The plug at the feeder end of a welding cable is live. This is the upper half of its housing, split at Z = 0. X runs toward the feeder from the conduit's end.

- Plug: Ø24 from X = 45 to 73, then a Ø16 pin that leaves at the front.
- Rear cuff: bore about 45 mm, ends at X = 40; the housing laps 12 mm inside it. The cuff's top tongue, 10 mm wide narrowing to 7, reaches X = 48 and must stop it turning.
- Lower half: four M4 screws from below at X = 55, Y = ±18 and X = 79.5, Y = ±13.5. A fifth, at X = 66, Y = 0, holds the plug to the lower half and so is live; its head ends at Z = −20.
- Gas fitting: leaves toward −Y at X = 66, Z = 0, needing Ø11. Its brass hose ferrule, Ø7.6 from Y = −16 to −26, is live too.
- Sensor lead Ø4 at Y = −16.5, with a crimped ring Ø5.6 × 3 mm at X = 33 that takes its pull; it bends out sideways from X = 37.

It gets dropped and stepped on. Keep it under Ø55. 300 a year.

A live plug needs an insulating cover that survives the floor, so I choose PA6-GF30. Bosses, rib and pocket in a thin wall would mean long milling; moulding forms them at once. At 300 a year the mould must stay simple: two plates and no slides. Everything therefore draws straight up from the split, with 1° of draft on bosses and pocket.

The wall is 2.5 mm. Outside, the shell is Ø49 and tapers to Ø40, with a Ø44.5 spigot inside the cuff. A narrow rib at X = 55 fits round the plug's Ø24, and the front opens to 16.3 mm for the pin.

Four bosses, 9 mm wide, join the side walls and have tapered holes for threaded inserts, since screws cut straight into the plastic would wear it at each service. A notch takes the cuff's tongue; it widens inward at 3° for the mould, which leaves 0.4 to 0.5 mm of play a side. The lead's ring lies in a walled pocket. Hose and lead leave on the split, so each half needs only half a hole.

Two live parts need covers that this half can't give. At X = 66 the housing ends at Y = −21, so 5 mm of the live hose ferrule reach outside it. I therefore ask the hose's designer for an insulating tube, shrunk over ferrule and hose from Y = −16 to −36 before the halves close; with a 1 mm wall it measures Ø9.6 and passes the Ø11 hole with 0.7 mm a side. The plug's live screw lies only 1 mm deep in its open hole under the lower half, where a finger reaches it. The housing tapers there, so over the front edge of a head that ends at Z = −20 a flush filling would be just 0.1 mm thick. I therefore ask the lower half's designer for a low-head M4 × 8 screw (DIN 7984), whose 2.8 mm head ends at Z = −18.8, and for silicone rubber over it, flush with the skin and so at least 1.3 mm thick. No cable may be put to use without both covers.

The model, in FreeCAD:

```python
"""Upper shell."""

import FreeCAD as App
import Part
from FreeCAD import Vector
from math import cos, hypot, radians, sin, sqrt, tan

EDGE = 0.5  # lead-in and edge chamfer
CUFF_D = 50
REAR_CUFF_L = 40
TAB_L = 8
TAB_WIDTHS, TAB_BLEND, TAB_TIP = [(-EDGE, 20), (2, 10), (TAB_L, 7)], 5, 3  # from the cuff's end
SHELL_D, SHELL_END_D, SHELL_TAPER, SHELL_WAIST, SHELL_END = 49, 40, 51, 70, 86
WALL, DRAFT, MOULD_PLAY, SHELL_LAP, SHELL_SPIGOT_D, SHELL_PORT_D = 2.5, 1, 0.3, 12, 44.5, 11  # the port passes the live hose ferrule in its insulating tube, 9.6 across
SHELL_SCREWS = [(55, 18, 90), (79.5, 13.5, 45)]
POWER_PLUG_X = 45
PLUG_BODY_D = 24
PLUG_PIN_D = 16
PLUG_PORT_X = 21
RIB_X = SHELL_SCREWS[0][0]
# corners as (x, diameter, chamfer, radius of the arc that ends there)
SHELL_OUTSIDE = [
    (REAR_CUFF_L - SHELL_LAP, SHELL_SPIGOT_D - 2 * WALL), (REAR_CUFF_L - SHELL_LAP + 0.3, SHELL_SPIGOT_D, 1), (REAR_CUFF_L, SHELL_SPIGOT_D), (REAR_CUFF_L + 0.3, SHELL_D, EDGE), (SHELL_TAPER, SHELL_D),
    (SHELL_WAIST, SHELL_END_D), (SHELL_END - 3, SHELL_END_D), (SHELL_END - 0.05, SHELL_END_D - 5, 0, 3), (SHELL_END + 0.5, PLUG_PIN_D + MOULD_PLAY)]
SHELL_INSIDE = [
    (REAR_CUFF_L + 1.5, SHELL_SPIGOT_D - 2 * WALL), (REAR_CUFF_L + 3.5, SHELL_D - 2 * WALL), (SHELL_TAPER, SHELL_D - 2 * WALL), (RIB_X - 1, SHELL_D - 6.5), (RIB_X - 0.6, PLUG_BODY_D), (RIB_X + 0.6, PLUG_BODY_D),
    (RIB_X + 1, SHELL_D - 7.5), (SHELL_WAIST, SHELL_END_D - 2 * WALL), (SHELL_END - 3, SHELL_END_D - 2 * WALL), (SHELL_END - 2, PLUG_PIN_D + MOULD_PLAY)]
LEAD_D = 4
LEAD_IN_SHELL = 16.5
LEAD_STOP_X, LEAD_STOP_D, LEAD_STOP_L, POCKET_WALL = 33, 5.6, 3, 1.6  # a ring crimped on the lead lies in a pocket of the feeder housing, and takes its pull
LEAD_BEND_X, LEAD_BEND_R, LEAD_BEND = 37, 3 * LEAD_D, 60  # the lead leaves sideways between the shells, like the gas hose
LEAD_EXIT = Vector(LEAD_BEND_X + LEAD_BEND_R * sin(radians(LEAD_BEND)), -LEAD_IN_SHELL - LEAD_BEND_R + LEAD_BEND_R * cos(radians(LEAD_BEND)), 0)
LEAD_EXIT_WAY = Vector(cos(radians(LEAD_BEND)), -sin(radians(LEAD_BEND)), 0)

X, Y, Z = Vector(1, 0, 0), Vector(0, 1, 0), Vector(0, 0, 1)
SHELL_BOSSES = [Vector(x, side * y, 0) for x, y, _ in SHELL_SCREWS for side in (-1, 1)]


def outline(corners):
    """One side of a turned body as points (x, diameter, radius of the arc that ends there), with its chamfers."""
    line = []
    for i, point in enumerate(corners):
        x, d, leg, radius = (tuple(point) + (0, 0))[:4]
        if not leg:
            line.append((x, d, radius))
            continue
        for other in (corners[i - 1], corners[i + 1]):
            share = leg / hypot(other[0] - x, (other[1] - d) / 2)
            line.append((x + (other[0] - x) * share, d + (other[1] - d) * share, 0))
    return line


def half_section(outside, inside):
    """The face that is revolved about X: outside and bore."""
    points = outline(outside) + outline(inside)[::-1]
    edges = []
    for (x0, d0, _), (x1, d1, radius) in zip(points, points[1:] + points[:1]):
        start, end = Vector(x0, d0 / 2, 0), Vector(x1, d1 / 2, 0)
        if radius:
            chord = end - start
            sagitta = radius - sqrt(radius ** 2 - chord.Length ** 2 / 4)
            middle = (start + end) * 0.5 + Vector(-chord.y, chord.x, 0) * (sagitta / chord.Length)
            edges.append(Part.Arc(start, middle, end).toShape())
        else:
            edges.append(Part.LineSegment(start, end).toShape())
    return Part.Face(Part.Wire(edges))


def tab_outline(play, z):
    """The tongue by which the rear cuff is keyed to the feeder housing."""
    side = [(REAR_CUFF_L + x, width / 2) for x, width in TAB_WIDTHS]
    corners = [Vector(x, -y, z) for x, y in side] + [Vector(x, y, z) for x, y in reversed(side)]
    radii = [0, -TAB_BLEND, TAB_TIP, TAB_TIP, -TAB_BLEND, 0]  # negative in the hollow corners
    bends = []
    for i, (corner, radius) in enumerate(zip(corners, radii)):
        come = (corner - corners[i - 1]).normalize()
        go = (corners[(i + 1) % len(corners)] - corner).normalize()
        both = come + go
        tip = corner + Vector(both.y, -both.x, 0) * (play / (1 + come.dot(go)))
        if radius:
            r = abs(radius + play)
            half = come.getAngle(go) / 2
            leg = r * tan(half)
            middle = tip + (go - come).normalize() * (r / cos(half) - r)
            bends.append((tip - come * leg, middle, tip + go * leg))
        else:
            bends.append((tip, None, tip))
    edges = []
    for (start, middle, end), following in zip(bends, bends[1:] + bends[:1]):
        if middle is not None:
            edges.append(Part.Arc(start, middle, end).toShape())
        edges.append(Part.LineSegment(end, following[0]).toShape())
    return Part.Wire(edges)


def under_skin(depth):
    """The upper half of the feeder housing's room, out to the given depth under its surface."""
    stations = [(REAR_CUFF_L - SHELL_LAP + 1, SHELL_SPIGOT_D), (REAR_CUFF_L + 1, SHELL_SPIGOT_D), (REAR_CUFF_L + 2, SHELL_D), (SHELL_TAPER, SHELL_D), (SHELL_WAIST, SHELL_END_D), (SHELL_END - 1.5, SHELL_END_D)]
    section = half_section([(x, d - 2 * depth) for x, d in stations], [(stations[0][0], 0), (stations[-1][0], 0)])
    return section.revolve(Vector(), X, 180)


def screw_boss(width):
    """A drafted boss round the Z axis that runs out along X into the skin."""
    height = SHELL_D / 2
    r0 = width / 2
    r1 = r0 + height * tan(radians(DRAFT))
    nose = Part.makeCone(r0, r1, height, Vector(), Z, 180)
    nose.rotate(Vector(), Z, 90)
    end = Part.makePolygon([Vector(0, -r0, 0), Vector(0, r0, 0), Vector(0, r1, height), Vector(0, -r1, height), Vector(0, -r0, 0)])
    return nose.fuse(Part.Face(end).extrude(X * 12)).removeSplitter()


def stop_block(grow, draft):
    """The lead stop's room, grown all round, with its sides leaning out by the draft."""
    height = SHELL_D / 2
    lean = height * tan(radians(draft))
    half = LEAD_STOP_L / 2 + grow
    top = LEAD_STOP_D / 2 + grow - LEAD_IN_SHELL
    block = Part.makeWedge(
        LEAD_STOP_X - half, 0, -top, -top - lean, LEAD_STOP_X - half - lean,
        LEAD_STOP_X + half, height, height - top, height - top + lean, LEAD_STOP_X + half + lean)
    block.rotate(Vector(), X, 90)
    return block


def feeder_shell(boss):
    """The upper half of the feeder housing, with a rib round the power plug, four bosses and the lead stop's pocket."""
    bosses = []
    for x, y, heading in SHELL_SCREWS:
        for hand in (1, -1):
            post = screw_boss(boss)
            post.rotate(Vector(), Z, hand * heading)
            post.translate(Vector(x, hand * y, 0))
            bosses.append(post)
    fittings = stop_block(MOULD_PLAY + POCKET_WALL, DRAFT).multiFuse(bosses)
    fittings = fittings.cut(stop_block(MOULD_PLAY, -DRAFT))
    fittings = fittings.common(under_skin(WALL / 2))
    # the lead passes both walls of the pocket
    reach = LEAD_STOP_L + POCKET_WALL
    fittings = fittings.cut(Part.makeCylinder((LEAD_D + MOULD_PLAY) / 2, 2 * reach, Vector(LEAD_STOP_X - reach, -LEAD_IN_SHELL, 0), X))
    shell = half_section(SHELL_OUTSIDE, SHELL_INSIDE).revolve(Vector(), X, 180)
    shell = shell.fuse(fittings).removeSplitter()
    shell = shell.cut(Part.makeCylinder(SHELL_PORT_D / 2, SHELL_D, Vector(POWER_PLUG_X + PLUG_PORT_X, 0, 0), Y * -1))
    reach = WALL + 1
    return shell.cut(Part.makeCylinder(LEAD_D / 2 + MOULD_PLAY, 2 * reach, LEAD_EXIT - LEAD_EXIT_WAY * reach, LEAD_EXIT_WAY))


cones = [Part.makeCone(5.04 / 2, 4.64 / 2, 20, place) for place in SHELL_BOSSES]
insert_holes = cones[0].multiFuse(cones[1:]).common(under_skin(0.7 * WALL))

tab_top = CUFF_D / 2 + 1
tab = Part.makeLoft([tab_outline(MOULD_PLAY, tab_top), tab_outline(MOULD_PLAY + 14 * tan(radians(3 * DRAFT)), tab_top - 14)], True, True)

part = feeder_shell(9)
part = part.cut(tab)
part = part.cut(insert_holes)

result = part.removeSplitter()
Part.show(result)
```
